- Wall-mounted ring of a clear thermostat guard, indoors, often in sun. 100,000 a year.
- Datum: wall z = 0, centre x = y = 0, y up; mm.
- Thermostat inside: 115 x 90, front at z = 43. It needs 3,000 mm² of vents, but no straight rod may reach it.
- Cover: rim 190 x 166 lands at z = 25; inside 185 x 159.5, centred at y = -0.75, 3° draft. Slots in its top wall at x = -74, 0, 74 are 13.2, 19.2, 13.2 wide, z = 29 to 32.6. It rocks out 45° about y = 80.2, then lifts off.
- Lock hook: y = -73 to -70, swings in from the left; holding edge at z = 20.8, x = 0.5 to 7.5; back at z = 14.
- Back plate: 157 x 132 to z = 1.5, 154 x 129 to z = 3; Ø7 posts on 143 x 120 end at z = 17.5, for 3.5 mm screws.
- Four No. 6 wall screws, hidden.
- Pull: 62 N at any slot or the hook.

The ring has to pass air, stop rods and hold the cover at both ends, so it is a channel open to the front. The outer wall has 53 slots ending at z = 18. The inner wall rises to z = 33, so a rod that clears it passes over the thermostat.

Clear, impact-modified acrylic suits the sunlight. I mould it in one piece without slides, and that shapes most details. The slots run out through the rear edge, and the outer wall leans 8° so that steel can shut on steel. The ledge is open behind each of the three tabs, and a window in the floor forms the pocket behind the keeper.

The tabs are 12, 18 and 12 mm wide, with their backs at z = 29.6, 0.6 mm clear of the cover's straps. The keeper is 3 mm thick, with its back at z = 21, just in front of the hook.

Corner lugs 2.5 mm thick take the plate's screws. The wall screws sit in the channel's corners, in 3.9 mm holes.

CAD program (FreeCAD, mm):

```python
"""Base."""

import FreeCAD as App
import Part
from FreeCAD import Vector
from math import radians, tan

WIDTH = 190
HEIGHT = 166
CORNER = 13
WALL, PLAY, ROOT_R = 2.5, 0.3, 0.7
DRAFT, SHUT_OFF = 1, 3  # degrees: on plain faces, and where steel shuts on steel
RIM = 25  # level at which the cover lies on the ledge
COVER_DRAFT = 3
THICK_WALL = 4  # the cover's front, which takes the knocks, and its top, which carries the hinge
TOP_DROP = THICK_WALL - WALL  # the cover's top is thickened inward, and the base's top wall lies lower by as much
STRAP, SLOT_PLAY = 4, 0.6  # the strap between rim and hinge slot is narrower than its tab is high, so it stays hooked as it tilts
LIP_INSET, LIP_TOP = WALL + PLAY, 33
LEDGE_BACK, LEDGE_R = 22, 1.5
BASE_TAPER, FLOOR = 8, 3
OPEN_W, OPEN_H, OPEN_R = 154, 129, 2
INNER_WALL = 3  # as high as the lip, so that a straight tool through a vent misses the thermostat
VENT_W, VENT_PITCH, VENT_END, SIDE_VENTS = 5.2, 9, 18, 14
VENT_XS = [side * k * VENT_PITCH for side in (-1, 1) for k in range(2, 8)]  # places of the top and bottom vents
RIB, RIB_X, RIB_TOP = 2.2, 3.5 * VENT_PITCH, 24
LUG, LUG_R, LUG_BACK, LUG_FRONT = 12, 6.5, 17.5, 20
SCREW_GRID, MOUNT_GRID = (143, 120, 2, 2), (164, 138, 2, 2)
SCREW_HOLE = 3.9  # clearance for No. 6 screws
PAD_D, PAD_TOP = 12, 3.8
TABS = [(-74, 12), (0, 18), (74, 12)]  # middle and width of each hinge tab
TAB_BACK, TAB_FRONT = RIM + STRAP + SLOT_PLAY, LIP_TOP - 1  # the lip reaches past the slots and shuts them from inside
TAB_R, TAB_LEAD = 1.5, 1  # the sloped tip guides the strap in, and the round root wedges the rim against the ledge
KEEPER_X, KEEPER_W = 1.5, 12
KEEPER_BACK = 21
POCKET_X, POCKET_Y, POCKET_W, POCKET_H = 5.5, -71.9, 13, 7.5  # room for the hook behind the keeper
FLANGE_T = 1.3
FLANGE_W = 1.5
PLATE_SINK = 0.2  # the plate stands clear of the wall, so that the wall screws don't load the lugs


def outline(width, height, corner, level):
    """A centred rectangle with round corners."""
    x, y = width / 2 - corner, height / 2 - corner
    right, top = width / 2, height / 2
    up = Vector(0, 0, 1)
    return Part.Wire([
        Part.makeLine(Vector(-x, -top, level), Vector(x, -top, level)),
        Part.makeCircle(corner, Vector(x, -y, level), up, 270, 360),
        Part.makeLine(Vector(right, -y, level), Vector(right, y, level)),
        Part.makeCircle(corner, Vector(x, y, level), up, 0, 90),
        Part.makeLine(Vector(x, top, level), Vector(-x, top, level)),
        Part.makeCircle(corner, Vector(-x, y, level), up, 90, 180),
        Part.makeLine(Vector(-right, y, level), Vector(-right, -y, level)),
        Part.makeCircle(corner, Vector(-x, -y, level), up, 180, 270),
    ])


def edges_at(shape, level):
    """The edges of the flat face at this level."""
    return min(shape.Faces, key=lambda face: abs(face.CenterOfMass.z - level)).Edges


def grid(x_pitch, y_pitch, x_count, y_count):
    """The places of a centred grid."""
    return [
        Vector((i - (x_count - 1) / 2) * x_pitch, (j - (y_count - 1) / 2) * y_pitch, 0)
        for i in range(x_count)
        for j in range(y_count)
    ]


def tapered(width, height, corner, start, end, draft, nose=0):
    """A block with round corners and these sizes at level start. It narrows toward level end, or widens
    if draft is negative; nose rounds the edges of its narrow end."""
    shrink = tan(radians(draft)) * abs(end - start)
    block = Part.makeLoft(
        [
            outline(width, height, corner, start),
            outline(width - 2 * shrink, height - 2 * shrink, corner - shrink, end),
        ],
        True,  # solid
        True,  # ruled
    )
    if nose:
        narrow = end if draft > 0 else start
        block = block.makeFillet(nose, edges_at(block, narrow))
    return block


def inset_block(inset, start, end, draft, nose=0):
    """A tapered block so far inside the guard's outline. What lies inside the cover follows its thick top."""
    drop = TOP_DROP if inset else 0
    block = tapered(WIDTH - 2 * inset, HEIGHT - 2 * inset - drop, CORNER - inset, start, end, draft, nose)
    return block.translated(Vector(0, -drop / 2, 0))


def opening(outset):
    """Width, height and corner radius, so far outside the base's opening."""
    return OPEN_W + 2 * outset, OPEN_H + 2 * outset, OPEN_R + outset


def base_room():
    """All that is hollowed out of the base from the front: the air channel and the front of the opening."""
    room = (
        inset_block(LIP_INSET + WALL, LEDGE_BACK, FLOOR, BASE_TAPER)
        .fuse(inset_block(LIP_INSET + WALL, LEDGE_BACK, LIP_TOP, -DRAFT))
        .cut(tapered(*opening(INNER_WALL), 0, LIP_TOP, DRAFT))  # inner wall
    )
    room = room.makeFillet(ROOT_R, edges_at(room, FLOOR))
    room = room.cut(tapered(WIDTH, RIB, ROOT_R, 0, RIB_TOP, DRAFT))  # side ribs
    for x in (-RIB_X, RIB_X):  # top ribs
        room = room.cut(tapered(RIB, HEIGHT / 2, ROOT_R, 0, RIB_TOP, DRAFT).translated(Vector(x, HEIGHT / 2, 0)))
    keeper = tapered(KEEPER_W, HEIGHT / 2, ROOT_R, RIB_TOP, 0, -SHUT_OFF)
    room = room.cut(keeper.translated(Vector(KEEPER_X + KEEPER_W / 2, -HEIGHT / 2, 0)))
    pad = Part.makeCone(PAD_D / 2 + 1, PAD_D / 2, PAD_TOP)  # seats of the wall screws
    room = room.cut([pad.translated(place) for place in grid(*MOUNT_GRID)])
    lug = tapered(2 * LUG, 2 * LUG, LUG_R, LUG_BACK, LUG_FRONT, DRAFT)  # corner lugs
    front = tapered(*opening(0), LUG_BACK, LIP_TOP, -DRAFT).cut(
        [lug.translated(place) for place in grid(OPEN_W, OPEN_H, 2, 2)]
    )
    return room.fuse(front)


def ledge_gaps():
    """The ledge is open behind each tab, so that the tabs' backs mould without slides."""
    root, tip = HEIGHT / 2 - THICK_WALL - 2 * PLAY, HEIGHT / 2
    profile = [
        (root - TAB_BACK * tan(radians(DRAFT)), 0),
        (tip + THICK_WALL, 0),
        (tip + TAB_LEAD, TAB_BACK + TAB_LEAD),
        (tip - TAB_LEAD, TAB_BACK),
        (root, TAB_BACK),
    ]
    points = [Vector(-WIDTH / 2, y, z) for y, z in profile]
    back = Part.Face(Part.makePolygon(points + points[:1])).extrude(Vector(WIDTH, 0, 0))
    corner = Vector(0, root, TAB_BACK)
    edge = min(back.Edges, key=lambda e: e.CenterOfMass.distanceToPoint(corner))
    back = back.makeFillet(TAB_R, [edge])
    gaps = []
    for x, width in TABS:
        gap = tapered(width + 3, 4 * THICK_WALL, ROOT_R, LIP_TOP, 0, -SHUT_OFF).translated(Vector(x, tip, 0))
        gaps.append(gap.common(back))
    return gaps


notch = LIP_INSET + WALL + (LEDGE_BACK - FLOOR) * tan(radians(BASE_TAPER)) + 1  # the vents run out through the floor's edge
vent = tapered(VENT_W, 2 * notch, 2 * ROOT_R, 0, VENT_END, DRAFT, nose=ROOT_R)
side_vent = vent.rotated(Vector(0, 0, 0), Vector(0, 0, 1), 90)
tab_height = THICK_WALL + WALL  # from inside the lip to the cover's top face

base = (
    inset_block(0, RIM, LEDGE_BACK, DRAFT, nose=LEDGE_R)  # ledge
    .fuse(inset_block(LIP_INSET, LEDGE_BACK, 0, BASE_TAPER))  # outer wall
    .fuse(inset_block(LIP_INSET, RIM, LIP_TOP, COVER_DRAFT))  # lip
)
for x, width in TABS:
    tab = tapered(width, tab_height, ROOT_R, TAB_BACK - TAB_R, TAB_FRONT, DRAFT)
    base = base.fuse(tab.translated(Vector(x, HEIGHT / 2 - tab_height / 2, 0)))

# the tabs' tips are chamfered, so that the slots swing clear
diamond = Part.makePolygon([
    Vector(-WIDTH / 2, HEIGHT / 2 + y * TAB_LEAD, TAB_FRONT + z * TAB_LEAD)
    for y, z in [(1, 0), (0, 1), (-1, 0), (0, -1), (1, 0)]
])
base = base.cut(Part.Face(diamond).extrude(Vector(WIDTH, 0, 0)))
base = base.cut(base_room()).cut(ledge_gaps())
base = base.cut(tapered(*opening(0), LUG_BACK, 0, -DRAFT))
base = base.cut(tapered(*opening(FLANGE_W + PLAY), PLATE_SINK + FLANGE_T + PLAY, 0, -SHUT_OFF))  # recess for the plate

vent_places = [(x, HEIGHT / 2 - TOP_DROP) for x in [0, *VENT_XS]] + [(x, -HEIGHT / 2) for x in VENT_XS]
base = base.cut([vent.translated(Vector(x, y, 0)) for x, y in vent_places])
base = base.cut([side_vent.translated(place) for place in grid(WIDTH, VENT_PITCH, 2, SIDE_VENTS)])

pocket = tapered(POCKET_W, POCKET_H, 2 * ROOT_R, 0, KEEPER_BACK, DRAFT, nose=ROOT_R)
base = base.cut(pocket.translated(Vector(POCKET_X, POCKET_Y, 0)))
for places in (MOUNT_GRID, SCREW_GRID):
    base = base.cut([Part.makeCylinder(SCREW_HOLE / 2, LUG_FRONT, place) for place in grid(*places)])

result = base.removeSplitter()
Part.show(result)
```
